On a small yard vehicle, six ends of the suspension dampers are each held by an M12 bolt between two lugs, and a seventh pair carries the brake pedal. The damper's eye is 24 mm wide and 30 mm across, and the flat steel face that the lugs stand on lies 30 mm from the bolt's axis. Over a bump a damper pushes with 7 kN on its pair, leaning up to 16 degrees from square in the plane of the lug; the pedal loads its pair less. The lugs see rain and road dirt, and 700 are needed a year.

One lug for every place keeps this to a single cut shape. Each takes 3.5 kN. In 5 mm S355 plate the bolt bears on the hole with 3,500 / (12.3 × 5) = 57 N/mm², so thicker plate gains nothing.

The damper leans, so the foot is wider than the head: 48 mm against 36 mm. The sideways share, about 980 N at 30 mm, then bends the foot with only 15 N/mm².

The outline is laser cut. The hole is drilled afterwards to 12.3 mm, because the bolt should sit with little play where the load keeps reversing. The round head of 18 mm radius leaves 11.8 mm of steel beyond the hole. The flat foot is welded to its face.

CAD program (OpenSCAD, mm):

```openscad
// Damper lug.

$fn = 192;

CLEARANCE_12 = 12.3;
DAMPER_LUG_T = 5;
DAMPER_LUG_H = 30;

eps = 0.01;

// Its hole lies on z, its foot toward -x.
module lug(height, half_foot, radius, hole, t) {
    difference() {
        translate([0, 0, -t / 2])
            linear_extrude(t)
                union() {
                    polygon([[-height, -half_foot], [0, -radius], [0, radius], [-height, half_foot]]);
                    circle(radius);
                }
        translate([0, 0, -t / 2 - eps])
            cylinder(d = hole, h = t + 2 * eps);
    }
}

lug(DAMPER_LUG_H, 24, 18, CLEARANCE_12, DAMPER_LUG_T);
```
